- Anchors the two links of an air clamp to its aluminium body. Datum: the body's top face, below the link pin; x points to the rod, y along the pin.
- Pin: 5.97 mm, at z = 17, pulled straight up with 1,164 N.
- One link runs on each side. Their ends sweep 6 mm round the pin, and a 15.875 mm wide arm must pass between them.
- Body: M6 threads at y = ±17, below counterbores 9 mm wide and 7 mm deep. The face is 46 mm wide, ends at x = −6 and has 4 mm corner chamfers there.
- The rod's surface is at x = 9. With the clamp open, the arm comes within 9 mm of the pin's centre.
- Chips and cutting oil, one million cycles.
- 1,500 a year.

The pull lies exactly between the two threads, so a symmetrical inverted T carries it without tipping. I mill it from C45 flat bar, ream the pin hole in a jig and nickel plate it.

The post is 16 mm wide, which spaces the links just wider than the arm. It is 12 mm thick with a round top of 6 mm radius. That leaves 3 mm round the pin hole and 3 mm to both rod and open arm.

The foot is 46 × 12 × 5 mm, flush with the body and chamfered like it. Each side bends under 582 N at 9 mm from the post: 5,240/50 = 105 MPa, well inside C45's strength. Low-headed M6 screws stay under the sweeping links.

Two 8.8 mm spigots, 1.5 mm long, drop into the counterbores. They place the pin, so the screws need only clamp.

CAD program (CadQuery, mm):

```python
"""Bracket. The origin lies on the body's top face, under the link pin."""

import cadquery as cq

LEAD_IN = 0.3  # chamfer at the mouths of holes and the ends of spigots
BODY_W = 46
CORNER = 4
HOLE_PITCH = 34  # between the two M6 threads under the foot
COUNTERBORE_D = 9
PIN_D = 6
C_HEIGHT = 17
FOOT_H, POST_W, POST_T = 5, 16, 12
SPIGOT_D, SPIGOT_H = COUNTERBORE_D - 0.2, 1.5  # locate the bracket in two counterbores
SCREW_HOLE = 6.6


screws = [(0, -HOLE_PITCH / 2), (0, HOLE_PITCH / 2)]

foot = (
    cq.Workplane("XY")
    .box(POST_T, BODY_W, FOOT_H, centered=(True, True, False))
    .edges("|Z and <X")
    .chamfer(CORNER)
)

post = (
    cq.Workplane("XZ")
    .moveTo(-POST_T / 2, 0)
    .lineTo(POST_T / 2, 0)
    .lineTo(POST_T / 2, C_HEIGHT)
    .threePointArc((0, C_HEIGHT + POST_T / 2), (-POST_T / 2, C_HEIGHT))
    .close()
    .extrude(POST_W / 2, both=True)
)

spigots = cq.Workplane("XY").pushPoints(screws).circle(SPIGOT_D / 2).extrude(-SPIGOT_H)

pin = (
    cq.Workplane("XZ", origin=(0, 0, C_HEIGHT))
    .circle(PIN_D / 2)
    .extrude(POST_W / 2, both=True)
)

bracket = (
    foot.union(post)
    .union(spigots)
    .faces("<Z")
    .edges()
    .chamfer(LEAD_IN)
    .copyWorkplane(cq.Workplane("XY", origin=(0, 0, FOOT_H)))
    .pushPoints(screws)
    .hole(SCREW_HOLE)
)

# A through hole with a lead-in at both mouths
bracket = (
    bracket.cut(pin)
    .edges("%CIRCLE")
    .filter(lambda e: abs(e.radius() - PIN_D / 2) < 1e-4)
    .chamfer(LEAD_IN)
)

result = bracket
```
